- Guides a lathe's carriage and tailstock and carries its headstock; work must come out parallel within 0.02 mm over 200 mm.
- Datum: left end (x), spindle's plane (y, rearward), flat ways (z); mm.
- Pedestals: seat z −294; M12 at x 45/302/1485/1600, y ±92.
- Headstock, x 0–285: M10 at x 60/228, y −44/72.
- Saddle: vee at y −76, flat at 58 to 93. Tailstock: vee at 45, flat at −56 to −32. Vees 90°, 24 wide. Clamps pull up at z −17.
- Front, y −72: rack at x 312–1443, below z −17; feed box, M8 at x/z 60/−44, 245/−44, 155/−209, 245/−209; end bracket, M8 at x 1651, z −171/−119.
- Back, y 94: motor plate, M10 at x 12/200, z −223/−69.
- Back, y 72: readout scale, M4 at x 415/1455, z −64; cable glands, M16 at x/z 310/−219, 320/−187; cable ties, M4 every 160 from x 381 to 1021, z −139, and at y 94, x 121/251, z −17.
- Start switches: front, M12 at x 295, z −214/−192. Left end: change gears' frame, M10 at y/z −39/−73; end cover, M10 at 54/−169. Tailstock's stop: top, M8 at x 1666, y −44.
- Loads: 1,500 N down, 2,000 N along the rack, 3,000 N on the tailstock.
- Chips and coolant fall through. 300 a year.

Accuracy depends on how little the bed bends between its feet. I choose GJL-300 iron, which damps chatter, and sand casting, since 300 a year repay a pattern.

- **Walls:** two, 10 mm thick, tied by 10 mm ribs every 200 mm. The feet are 1,102 mm apart. The walls alone, about 174 mm high in mid-span, sag 1,500 × 1,102³ / (48 × 120,000 × 8.8 million) = 0.04 mm, taken as simply supported. Lowering the tool changes a 50 mm diameter by only 0.04² / 25 = 0.00006 mm. But the cut bears 25 mm in front of the bed's middle, so the front wall sinks more than the rear one. With the walls 67 mm either side of the middle, the tool, 179 mm up, leans out by 0.04 × 25 × 179 / 67² = 0.04 mm. That is 0.08 mm on the diameter, and half of it can fall within 200 mm: too much, unless the shears and the bolted feet, left out here, stiffen the bed enough. Sideways bending tells in full too, and isn't worked out here. Both are still to be measured on a turned test piece; if it fails, the ribs must run diagonally from wall to wall.
- **Feet:** 30 mm thick and 216 mm wide, so the bolts stand outside the walls, within reach.
- **Way for chips:** a 64 mm gap runs between the ways, the ribs stop 62 mm below them, and the underside is open.
- **Ways:** saddle and tailstock each have their own vee and flat, so the saddle's wear doesn't lower the tailstock. They are induction hardened and ground.
- **Casting:** it lies on its side. The mould parts along the middle plane, with 1.2° of draft each way, and the core is held through the open underside. A core must also shape the top between the vees, or the front vee would catch in the sand as the pattern is drawn.

CAD program (CadQuery, mm):

```python
"""Bed. Here x counts from 90 mm left of the bed's left end, y from the spindle's plane and z from the flat ways; down() converts heights that count from the floor."""

import math
import cadquery as cq


def polar(r, angle, centre=(0, 0)):
    return centre[0] + r * math.cos(math.radians(angle)), centre[1] + r * math.sin(math.radians(angle))


def grid(us, vs):
    return [(u, v) for u in us for v in vs]


def shifted(points, du, dv=0):
    return [(u + du, v + dv) for u, v in points]


PLATE = 3
DRAFT = 1.2
CLEAR = {12: 13.5}
AXIS_Z, CENTRE_HEIGHT = 1148, 179
BED_TOP = AXIS_Z - CENTRE_HEIGHT
BED_X0, BED_X1, BED_HALF, BED_WALL = 90, 1765, 93.5, 72
FRONT_VEE, REAR_VEE, VEE_HALF, VEE_H = -76, 45, 12, 10
RODS_Y = -128
SCREW_Z = 880
START_AT = (-106, 766)
MOTOR_PAD = 94
PED_TOP = 672
PAN_FLOOR = PED_TOP + PLATE
LEFT_BOLTS, RIGHT_BOLTS = grid((135, 392), (-92, 92)), grid((1575, 1690), (-92, 92))
SHEAR, BED_INNER, BED_GAP, BED_SOLE, BED_STOCK = 17, 62, 32, PAN_FLOOR - BED_TOP, 4
FOOT_HALF, FOOT_T, FOOT_XS, ARCH = 108, 30, (443, 1545), [(443, -240), (608, -191), (1367, -191), (1545, -250)]
RIB_T, RIB_TOP, RIB_XS = 10, -62, range(560, 1600, 200)
RACK_X = 402
RACK_SCREWS, RACK_PINS = grid((42, 288, 364, 552, 741, 929, 1013, 1089), [-25]), grid((22, 308, 344, 949, 993, 1109), [-25])
BRACKET_BOLTS = grid([1741], (798, 850))
BED_SCALE_AT, BED_SCALE_HALF, TAIL_STOP_AT = (1025, 905), 520, (1756, -44)
START_CAM_X = 380
SWITCH_CAM_T = 10
START_SWITCHES = [(START_CAM_X + SWITCH_CAM_T / 2, START_AT[1] + z) for z in (-11, 11)]
HEAD_X1 = 375
HEAD_BOLTS = grid((150, 318), (-44, 72))
MOTOR_Z = 822
MOTOR_PLATE_BOLTS = grid((102, 290), (746, 900))
UPPER_AXIS = (RODS_Y, SCREW_Z)
SWING_BOLT = (90, 10)
COVER_POSTS = [(-168, 1095), (54, 800)]
BOX_BOLTS = [(245, 760), (335, 760), (150, 925), (335, 925)]
GLAND_THREAD = 16
GLANDS = [(400, 750), (410, 782)]
TIE_SCREW = 11
WALL_TIES = [(x, 830) for x in range(1100, 400, -160)]
END_TIES = [(x, 952) for x in (330, 200)]


def rect(plane, u0, u1, v0, v1, start=0):
    """A rectangle between these limits, at a distance along the plane's normal."""
    return cq.Workplane(plane).workplane(offset=start).center((u0 + u1) / 2, (v0 + v1) / 2).rect(u1 - u0, v1 - v0)


def pins(plane, d, points, start, depth):
    """Cylinders to drill with, from start along the plane's normal."""
    return cq.Workplane(plane).workplane(offset=start).pushPoints(points).circle(d / 2).extrude(depth)


def down(points):
    return shifted(points, 0, -BED_TOP)


def bed_casting():
    """The outside as cast, with its machining stock, but without the vees, which are added below."""
    x0, x1, sole, top = BED_X0 - BED_STOCK - 1, BED_X1 + BED_STOCK + 1, BED_SOLE - BED_STOCK - 1, BED_STOCK + 2
    side = (
        cq.Sketch()
        .polygon([(x0, sole), (FOOT_XS[0], sole), *ARCH, (FOOT_XS[1], sole), (x1, sole), (x1, top), (x0, top), (x0, sole)])
        .vertices(cq.selectors.BoxSelector((FOOT_XS[0] - 5, -255, -1), (FOOT_XS[1] + 5, -185, 1)))
        .fillet(20)
    )
    body = cq.Workplane("XZ").placeSketch(side).extrude(BED_WALL + 3, both=True, taper=DRAFT)
    body = body.union(rect("XZ", x0, x1, -SHEAR - 6, top).extrude(BED_HALF + BED_STOCK, both=True, taper=DRAFT))
    body = body.union(rect("XZ", x0, HEAD_X1, -36, top).extrude(-(BED_HALF + BED_STOCK), taper=DRAFT))
    for a, b in ((x0, FOOT_XS[0]), (FOOT_XS[1], x1)):
        body = body.union(rect("XZ", a, b, sole, BED_SOLE + FOOT_T + 6).extrude(FOOT_HALF, both=True, taper=DRAFT))
    pad = cq.Sketch().rect(30, 186).vertices().fillet(4)
    for x, _ in MOTOR_PLATE_BOLTS[::2]:
        body = body.union(
            cq.Workplane("XZ", origin=(x, BED_WALL, MOTOR_Z - BED_TOP + 5))
            .placeSketch(pad)
            .extrude(-(MOTOR_PAD + 3 - BED_WALL), taper=DRAFT)
        )
    return body


def bed_hollow():
    """The cored inside, between the end walls and the ribs: open below, and above except under the headstock."""
    low = BED_SOLE - 30
    head_rib = HEAD_X1 - RIB_T - 3
    room = rect("XY", BED_X0 + 16, head_rib, -BED_INNER, BED_INNER, low).extrude(-SHEAR - 6 - low).edges("|Z").fillet(8)
    for a, b in zip([head_rib, *RIB_XS], [*RIB_XS, BED_X1 - RIB_T]):
        room = room.union(rect("XY", a + RIB_T, b, -BED_INNER, BED_INNER, low).extrude(RIB_TOP - low).edges("|Z").fillet(8))
    length = BED_X1 + 30 - HEAD_X1
    room = room.union(rect("YZ", -BED_INNER, BED_INNER, RIB_TOP, -SHEAR - 3, HEAD_X1).extrude(length))
    return room.union(rect("YZ", -BED_GAP, BED_GAP, RIB_TOP, 30, HEAD_X1).extrude(length))


piece = bed_casting().cut(bed_hollow())
piece = piece.intersect(rect("YZ", -200, 200, BED_SOLE, 0, BED_X0).extrude(BED_X1 - BED_X0))

# the vee ways
for y in (FRONT_VEE, REAR_VEE):
    piece = piece.union(
        cq.Workplane("YZ")
        .workplane(offset=BED_X0)
        .polyline([(y - VEE_HALF, 0), (y + VEE_HALF, 0), (y + VEE_HALF - VEE_H, VEE_H), (y - VEE_HALF + VEE_H, VEE_H)])
        .close()
        .extrude(BED_X1 - BED_X0)
    )

# what is cut off the sides, and the x at which each cut starts
foot, out = BED_SOLE + FOOT_T, FOOT_HALF + 5
for section, x in [
    ((-120, -BED_HALF, -SHEAR - 10, 30), BED_X0),
    ((BED_HALF, 120, -40, 30), BED_X0),
    ((MOTOR_PAD, 120, foot + 10, -40), BED_X0),
    ((-out, -BED_WALL, foot, -SHEAR), BED_X0),
    ((BED_WALL, out, foot, foot + 24), BED_X0),
    ((BED_WALL, out, foot, -SHEAR), HEAD_X1 + 5),
    # the shears' inner undersides, on which the clamp plates run
    ((2 - BED_INNER, BED_INNER - 2, -SHEAR - 20, -SHEAR), HEAD_X1 + 80),
]:
    piece = piece.cut(rect("YZ", *section, x).extrude(BED_X1 - x))

piece = piece.cut(pins("XY", CLEAR[12], LEFT_BOLTS + RIGHT_BOLTS, BED_SOLE, FOOT_T))
piece = piece.cut(pins("XY", 10, HEAD_BOLTS, -25, 25))
piece = piece.cut(pins("XY", 8, [TAIL_STOP_AT], -SHEAR, SHEAR))
piece = piece.cut(pins("YZ", 10, down([polar(*SWING_BOLT, UPPER_AXIS), COVER_POSTS[1]]), BED_X0, 28))
piece = piece.cut(pins("XZ", 10, down(MOTOR_PLATE_BOLTS), -MOTOR_PAD, 30))
for d, points in ((6, shifted(RACK_SCREWS + RACK_PINS, RACK_X)), (8, down(BOX_BOLTS + BRACKET_BOLTS)), (12, down(START_SWITCHES))):
    piece = piece.cut(pins("XZ", d, points, BED_INNER - 8, BED_WALL - BED_INNER + 8))
scale_screws = down(shifted(grid((-BED_SCALE_HALF, BED_SCALE_HALF), [0]), *BED_SCALE_AT))
piece = piece.cut(pins("XZ", 4, scale_screws, -BED_WALL, BED_WALL - BED_INNER + 8))
piece = piece.cut(pins("XZ", GLAND_THREAD, down(GLANDS), -BED_WALL - 14, 28))
for ties, y in ((WALL_TIES, BED_WALL), (END_TIES, BED_HALF)):
    piece = piece.cut(pins("XZ", 4, down(shifted(ties, TIE_SCREW)), -y - 12, 24))

result = piece
```
